A stop is needed at each end of the four roller tracks of a scissor lift.

- The track is a strip 34 mm wide and 10 thick, welded to a steel plate. The stop is welded to the same plate against the strip's end.
- The roller is 68 mm in diameter, so its centre runs 44 mm above the plate.
- In normal use the roller turns back 3 to 8 mm short of the stop. When the bare scissor is set down without its table, it can push there with 3.2 kN.
- A guard plate above the track lies 80 mm from the plate; stay below it.
- Eight per lift, 360 a year.

The roller must meet the stop at the height of its own centre, or it would try to climb. A block 60 mm high puts solid metal behind the contact at 44, and stays 20 mm below the guard.

It is as wide as the track, 34 mm, so both can be lined up by their edges before welding. As a cantilever from the plate it takes 3,200 x 44 = 141 N m. At 15 mm thick its modulus is 34 x 15² / 6 = 1,275 mm³, which gives 110 MPa. S355 suits that and welds readily.

With this shape the part needs nothing but a laser cut from plate. The two upper corners are rounded by 8 mm, because hands reach into the well during service. It has no holes, and the same piece fits every track end.

The part in OpenSCAD (millimetres):

```openscad
// Limit block, drawn lying down: y is the height above the plate it is welded to, and z runs along the track.

$fn = 96;

HEAVY = 15;
TRACK_W = 34;
LIMIT_H = 60;
CORNER_R = 8;

module outline() {
    hull() {
        translate([-TRACK_W / 2, 0])
            square([TRACK_W, LIMIT_H - CORNER_R]);
        for (x = [-1, 1])
            translate([x * (TRACK_W / 2 - CORNER_R), LIMIT_H - CORNER_R])
                circle(CORNER_R);
    }
}

linear_extrude(HEAVY)
    outline();
```
